Stacked 90 mm long, these sheets form the stator of an eight-pole servo motor running at up to 2500 rpm. Inside turns a magnet rotor 39.9 mm across. Twelve coils, one to a tooth, each have 38 turns of wire 0.96 mm over the enamel, laid in from the bore over 0.25 mm paper. Outside, the stack is shrunk into an aluminium housing bored 75 K7, which outgrows it by 0.065 mm at full load and must still grip. The stack is welded along its rim before that, and the beads may not touch the housing. An insulating ring at each end locates by three 2 mm pegs at radius 35, 120 degrees apart, on tooth centres. We build 20,000 motors a year.

At 180 sheets to a motor, 20,000 motors take 3.6 million a year, so only a progressive die makes sense. The field alternates at 4 x 2500 / 60 = 167 Hz, where 0.5 mm M400-50A is adequate and needs fewer strokes than thinner sheet.

The bore is 41 mm, for a gap of 0.55. Teeth are 5.4 mm wide. The rim behind the slots is 2.76 mm at its thinnest. Neighbouring teeth are 120 electrical degrees apart, so it carries up to 0.58 of a tooth's flux, and is there loaded 13% more densely than the teeth. It thickens to 3.8 mm at the slots' corners, so the tight stretch is short. The 2.6 mm slot mouths let the wire in, between lips 0.9 mm thick.

The outside is drawn at 75.09 and held between 75.08 and 75.17. Against the largest bore, 75.009, that is 0.071 mm tight, just more than the hot housing loses. Three pairs of grooves in the rim leave ridges set back 0.44 mm, so the weld beads stay below the outside. Ridges and 2.2 mm peg holes lie behind teeth, where the flux divides and the rim is least loaded.

CAD program (build123d, mm):

```python
"""Stator lamination."""

import math
from build123d import *

STATOR_D = 75
STATOR_BORE = 41
SHRINK_FIT = 0.09  # the housing outgrows the stack by 0.065 at full load
SHEET_T = 0.5
TEETH = 12
TOOTH_W = 5.4
SLOT_SPAN = (22.4, 33.6)  # along a tooth
SLOT_MOUTH = 2.6
TIP_T = 0.9
PEG_R = 35
PEG_D = 2
RIM_GROOVE_R = 0.8
WELD_ANGLES = (60, 180, 300)
WELD_RECESS = 0.4  # the ridge between two grooves lies back, so that its bead clears the housing


def polar(r, angle):
    return r * math.cos(math.radians(angle)), r * math.sin(math.radians(angle))


def turned_by(point, angle):
    c, s = polar(1, angle)
    return point[0] * c - point[1] * s, point[0] * s + point[1] * c


def slot_outline(inset=0.0, mouth=True):
    """One slot, lying about the x axis; without its mouth it runs from one tooth's tip to the next."""
    half = 180 / TEETH
    low, high = [turned_by(p, -half) for p in ((SLOT_SPAN[0] + inset / 2, TOOTH_W / 2 + inset), (SLOT_SPAN[1] - inset, TOOTH_W / 2 + inset))]
    side = [(STATOR_BORE / 2 - 1, -SLOT_MOUTH / 2)] * mouth + [(STATOR_BORE / 2 + TIP_T + 1.1 * inset, -SLOT_MOUTH / 2), low, high]
    return [*side, ((SLOT_SPAN[1] - inset) / math.cos(math.radians(half)), 0), *[(x, -y) for x, y in reversed(side)]]


def slots(inset=0.0):
    return [[turned_by(p, (k + 0.5) * 360 / TEETH) for p in slot_outline(inset)] for k in range(TEETH)]


RIM_GROOVES = [polar(STATOR_D / 2, angle + side) for angle in WELD_ANGLES for side in (-2.5, 2.5)]


def lamination_outline():
    with BuildSketch() as sketch:
        Circle((STATOR_D + SHRINK_FIT) / 2)
        Circle(STATOR_BORE / 2, mode=Mode.SUBTRACT)
        for slot in slots():
            Polygon(*slot, align=None, mode=Mode.SUBTRACT)
        with Locations(*RIM_GROOVES):
            Circle(RIM_GROOVE_R, mode=Mode.SUBTRACT)
        with PolarLocations(STATOR_D / 2, len(WELD_ANGLES), WELD_ANGLES[0]):
            Rectangle(2 * WELD_RECESS, 4 * RIM_GROOVE_R, mode=Mode.SUBTRACT)
        with PolarLocations(PEG_R, 3):
            Circle(PEG_D / 2 + 0.1, mode=Mode.SUBTRACT)
    return sketch.sketch


with BuildPart() as lamination:
    extrude(lamination_outline(), amount=SHEET_T)

result = lamination.part
```
